A robot's parallel gripper lifts concrete cubes of 100 and 150 mm. Its jaws sit too high to touch the cube, so each needs a finger that reaches down beside it and carries a rubber pad.

Datum: the middle of the jaw's outer face, to which the finger is fixed.

- Jaw face 92 mm wide and 64 mm high, with four M6 threads 36 mm apart across and 44 mm apart in height.
- Pad 44 mm wide, 70 mm high and 6 mm thick, with corners of 7 mm radius, its middle 130 mm below the datum. Its gripping face stands 4 mm inward of the jaw's outer face.
- 380 N on the pad, pushing the finger outward.
- The pad's middle may give way by no more than 0.5 mm.
- Wet concrete grit. Nothing may stand out on the outer side, where the finger passes the press. Two per gripper, 1,600 a year.

A plain bar does this job: 205 × 56 × 12 mm, in 6061-T6 because its weight counts against the robot's payload.

The pad pushes 108 mm below the lower screws, which makes 41 N m. Counting only the 34 mm of width that the counterbores leave, the stress is 41,000/816 = 50 MPa, far below yield. Stiffness decides the thickness: 12 mm gives way by about 0.3 mm at the pad.

The pad sits in a pocket 2 mm deep, so 4 mm of its 6 mm stand proud. The pocket's wall, 5.8 mm wide at the sides and the tip, keeps the pad from being pushed off its glue when a cube drags on it.

The four M6 cap heads sink into 11 mm counterbores that leave 5.5 mm of metal, so the outer face stays flush. The finger is milled from flat bar in two set-ups, one for each face, and anodised. The lime in wet concrete eats anodising, so a clear two-part epoxy lacquer goes over it, except where the jaw and the screw heads bear.

CAD program (build123d, mm):

```python
"""Finger. The origin is the middle of its inner face; x runs down to the tip, z outward. The brief's datum lies at x = -68.5.

FINGER_SCREWS, PAD_AT and FINGER_AT are placed from the middle of the robot's tool flange, 52 above the datum.
"""

import math
from typing import NamedTuple
from build123d import *

PITCH = {3: 0.5, 4: 0.7, 5: 0.8, 6: 1, 8: 1.25, 10: 1.5, 12: 1.75, 16: 2}
CLEAR = {3: 3.4, 4: 4.5, 5: 5.5, 6: 6.6, 8: 9, 10: 11, 12: 13.5, 16: 18}
SINK = {5: 10, 6: 11, 8: 15, 10: 19, 16: 32}  # counterbores and spot faces
STOCK = 3
DRILL_POINT, JIG_POINT = 140, 118


def on_x(x, y=0, z=0, way=1):
    return Plane((x, y, z), x_dir=(0, 1, 0), z_dir=(way, 0, 0))


def corners(w, h, x=0, y=0):
    return tuple((x + i * w / 2, y + j * h / 2) for i, j in ((1, 1), (-1, 1), (-1, -1), (1, -1)))


def spun(profile, at=Plane.XY):
    """A body of revolution from corners (r, z), or (r, z, radius) where they are rounded."""
    with BuildSketch(Plane.XZ) as half:
        with BuildLine():
            Polyline(*[p[:2] for p in profile], close=True)
        make_face()
        for r, z, *radius in profile:
            if radius:
                fillet(half.vertices().sort_by_distance((r, z, 0))[0], radius[0])
    return at.location * Solid.revolve(half.sketch.face(), 360, Axis.Z)


def rod(d, low, high, at=Plane.XY):
    return Solid.make_cylinder(d / 2, high - low, at.offset(low))


def pad(w, h, r, low, high, at=Plane.XY, draft=0, crown=0):
    """A rectangle with corners of radius r, raised from low to high with draft; crown rounds its top edge."""
    with BuildPart() as raised:
        with BuildSketch(Plane.XY.offset(low)):
            SlotOverall(w, h) if 2 * r == h else RectangleRounded(w, h, r) if r else Rectangle(w, h)
        extrude(amount=high - low, taper=draft)
        if crown:
            fillet(raised.edges().group_by(Axis.Z)[-1], crown)
    return at.location * raised.part.solid()


class Flat(NamedTuple):
    """A face, pocket or window, w by h with corners of radius r, from low to high."""
    at: Plane
    w: float
    h: float
    r: float = 11
    low: float = 0
    high: float = STOCK + 2

    def solids(self):
        return [pad(self.w, self.h, self.r, self.low, self.high, self.at)]


class Holes(NamedTuple):
    """Holes of one kind: drill, tap or ream down to depth, or sink, a counterbore that rises by depth."""
    at: Plane
    points: tuple
    d: float
    depth: float
    kind: str = "drill"
    fine: float = 0  # pitch, if not coarse
    beyond: float = 0  # drilled on by so much
    point: int = DRILL_POINT

    @property
    def pitch(self):
        return self.fine or PITCH[self.d]

    @property
    def drill(self):
        return round(self.d - self.pitch, 1) if self.kind == "tap" else self.d - 0.2 * (self.kind == "ream")

    @property
    def drilled(self):
        return self.depth + self.beyond + (1.5 * self.pitch + 0.3 if self.kind == "tap" else 1 if self.kind == "ream" else 0)

    @property
    def tip(self):
        return self.drilled + self.drill / 2 / math.tan(math.radians(self.point / 2))

    def solids(self):
        r, core = self.d / 2, self.drill / 2
        if self.kind == "ream" and self.point == JIG_POINT:  # in a jig the reamer runs to the hole's end
            return [self.at.location * Pos(x, y) * spun([(0, 0.01), (r, 0.01), (r, -self.drilled), (core, -self.drilled), (0, -self.tip)]) for x, y in self.points]
        step = [(r, -self.depth), (core, -self.depth)] if core < r else []
        one = rod(self.d, 0, self.depth) if self.kind == "sink" else spun([(0, 0.01), (r, 0.01), *step, (core, -self.drilled), (0, -self.tip)])
        return [self.at.location * Pos(x, y) * one for x, y in self.points]

    def places(self, link, lift=0):
        return [link * self.at.location * Pos(x, y, lift) for x, y in self.points]


class Screws(NamedTuple):
    """A set of screws. The plane lies at the mouth of their threads; the heads bear at grip above it."""
    at: Plane
    points: tuple
    m: int
    length: int
    grip: float
    head: str = "ISO4762"

    @property
    def depth(self):
        return self.length - self.grip + 1.5 * PITCH[self.m] + 0.2

    def on(self, plane):
        return self._replace(at=Plane(plane.location * self.at.location))

    def within(self, plane):
        return self._replace(at=Plane(plane.location.inverse() * self.at.location))

    def tapped(self, through=0):
        return Holes(self.at, self.points, self.m, through + 2 * PITCH[self.m] + 0.1 if through else self.depth, "tap")

    def clear(self, from_below=False, more=0.5):
        if from_below:
            return Holes(Plane(self.at.origin, self.at.x_dir, -self.at.z_dir), tuple((x, -y) for x, y in self.points), CLEAR[self.m], self.grip + more)
        return Holes(self.at.offset(self.grip), self.points, CLEAR[self.m], self.grip + more)

    def sunk(self, height, sizes=SINK):
        return Holes(self.at.offset(self.grip), self.points, sizes[self.m], height, "sink")

    def places(self, link):
        return [link * self.at.location * Pos(x, y, self.grip) for x, y in self.points]

    def solids(self):
        """Plain threads, as a bought part is drawn."""
        return [rod(self.m, -self.depth, 0.01, Plane(self.at.location * Pos(x, y))) for x, y in self.points]

    def threads(self):
        spot = lambda x, y, z: [round(v, 3) for v in self.at.from_local_coords((x, y, z))]
        return [{"male": False, "d": self.m, "pitch": PITCH[self.m], "from": spot(x, y, 0), "to": spot(x, y, -self.depth)} for x, y in self.points]


def cut(*features):
    """Takes features out of the piece being built."""
    for feature in features:
        add(feature.solids(), mode=Mode.SUBTRACT, clean=False)


PISTON_Z = 52
JAW_OPEN = 82
JAW_T = 12
FINGER_W, FINGER_T, FINGER_TOP, FINGER_L = 56, 12, 18, 205
FINGER_SCREWS = Screws(on_x(JAW_OPEN + JAW_T, 0, PISTON_Z), corners(36, 44), 6, 14, 5.5)
PAD = (44, 70)
PAD_SUNK = 2
PAD_AT = on_x(JAW_OPEN + JAW_T + PAD_SUNK, 0, FINGER_TOP + FINGER_L - 41, -1)
FINGER_AT = Plane((JAW_OPEN + JAW_T, 0, FINGER_TOP + FINGER_L / 2), x_dir=(0, 0, 1), z_dir=(1, 0, 0))
FINGER_CUTS = {
    "Pad pocket": Flat(Plane(FINGER_AT.location.inverse() * PAD_AT.location), PAD[0] + 0.4, PAD[1] + 0.4, 7, high=PAD_SUNK + 1),
    "Screw holes": FINGER_SCREWS.within(FINGER_AT).clear(from_below=True),
    "Counterbores": FINGER_SCREWS.within(FINGER_AT).sunk(FINGER_T),
}


def finger_blank():
    return pad(FINGER_L, FINGER_W, 5, 0, FINGER_T)


with BuildPart() as finger:
    add(finger_blank())
    cut(*FINGER_CUTS.values())

result = finger.part
```
